Please design the panel that closes the back of a robot cabinet. Service staff take it off to reach the controller, and the whole opening must then be free.

Datum: middle of the opening, seen from inside, x right, y up.
- Opening 840 x 620 mm in 40 mm profiles. The midlines of their slots, which take M5 nuts, run 20 mm outside its edges.
- A 120 mm fan hangs on the inside at (-220, 150), with M4 screws on a 105 mm square. It blows out; cool air must enter low down.
- Four M16 fittings at y = -120: x = -320, -200, -140 and 260.
- An operator box of 190 x 76 mm parks on the outside at (-10, 0), held by magnets.
- The panel's earth wire ends in an M4 ring lug, on the inside at (-340, 200).

Used indoors, in classrooms, so fingers must stay out of the fan. 100 a year.

The magnets call for steel, so it is 1.5 mm DC01, laser-cut and powder-coated. The frame backs the sheet all round, so it stays flat, without folds. It laps 30 mm over the profiles, which makes it 900 x 680 mm, and comes straight off.

Eight M5 holes follow the slots' midlines: three along the top, three along the bottom and one in the middle of each side. 

The fan blows through 15 slots, 4 mm wide at 7 mm pitch. Their lengths, from 110 down to 50 mm, follow the fan's circle. Together they open about 5,300 mm². The blades run about 4 mm behind the sheet. For children, ISO 13857 wants at least 40 mm behind a 7 mm slot, but only 2 mm behind one of up to 4 mm. So the sheet is itself the finger guard; a common wire guard has wider gaps and would still let small fingers in. Air enters through 24 slots of 90 x 5 mm in the lower half, about 10,700 mm², so the inlet doesn't throttle the fan. Both groups leave the middle plain, where the operator box parks. The fittings get 16.5 mm holes. One of them brings in the mains, and the coating insulates the sheet from the frame, so an M4 earth stud is welded on inside. It needs no hole, but is welded before coating and masked. The stud is a bought M4 x 8 and stands at (-340, 200); the model below is the sheet without it.

The part in build123d (millimetres):

```python
"""Rear panel."""

from build123d import *

TABLE_W = 1000
PROFILE = 40
FRAME_H = 700
BAY_W = TABLE_W - 4 * PROFILE
BAY_H = FRAME_H - 2 * PROFILE
PANEL_T = 1.5
PANEL_FLANGE = 30
FAN_AT = (-220, 150)
FAN_HOLES = 105
INLET_HOLES = [(x, -120) for x in (-320, 260, -200, -140)]  # mains, air, guard and operator box
INLET_D = 16.5
VENT_L, VENT_W, VENT_PITCH = 90, 5, 12
FAN_SLOT_W, FAN_SLOT_PITCH = 4, 7  # the blades run 4 mm behind the sheet: wider slots would let fingers reach them
ADD = Mode.ADD
CUT = Mode.SUBTRACT
STANDING = (Align.CENTER, Align.CENTER, Align.MIN)
CLEARANCE = {3: 3.4, 4: 4.5, 5: 5.5, 6: 6.6, 8: 9}


def corners(w, h, centre=(0, 0)):
    return [(centre[0] + i * w / 2, centre[1] + j * h / 2) for i in (-1, 1) for j in (-1, 1)]


def disc(d, z0, z1, at=((0, 0),), mode=ADD, on=Plane.XY):
    with Locations(*[on.location * Pos(x, y, z0) for x, y in at]):
        Cylinder(d / 2, z1 - z0, align=STANDING, mode=mode)


def block(x0, x1, y0, y1, z0, z1, r=0, mode=ADD, on=Plane.XY, taper=0):
    with BuildSketch(on.offset(z0)) as plan, Locations(((x0 + x1) / 2, (y0 + y1) / 2)):
        RectangleRounded(abs(x1 - x0), abs(y1 - y0), r) if r else Rectangle(abs(x1 - x0), abs(y1 - y0))
    extrude(plan.sketch, amount=z1 - z0, taper=taper, mode=mode)


def slots(points, length, width, z0, z1):
    with BuildSketch(Plane.XY.offset(z0)) as plan, Locations(*points):
        SlotOverall(length, width)
    extrude(plan.sketch, amount=z1 - z0, mode=CUT)


REAR_HOLES = [(x, s * (BAY_H + PROFILE) / 2) for x in (-350, 0, 350) for s in (-1, 1)] + [(s * (BAY_W + PROFILE) / 2, 0) for s in (-1, 1)]

w, h = BAY_W / 2 + PANEL_FLANGE, BAY_H / 2 + PANEL_FLANGE
with BuildPart() as panel:
    block(-w, w, -h, h, 0, PANEL_T, 5)
    disc(CLEARANCE[5], 0, PANEL_T, REAR_HOLES, CUT)
    for y, length in enumerate((110, 109, 106, 102, 95, 85, 71, 50)):
        slots(sorted({(FAN_AT[0], FAN_AT[1] + s * y * FAN_SLOT_PITCH) for s in (-1, 1)}), length, FAN_SLOT_W, 0, PANEL_T)
    slots([(x, k * VENT_PITCH - 230) for x in (-110, 0, 110) for k in range(8)], VENT_L, VENT_W, 0, PANEL_T)
    disc(CLEARANCE[4], 0, PANEL_T, corners(FAN_HOLES, FAN_HOLES, FAN_AT), CUT)
    disc(INLET_D, 0, PANEL_T, INLET_HOLES, CUT)

result = panel.part  # the sheet; a bought M4 x 8 earth stud is welded on inside, at (-340, 200)
```
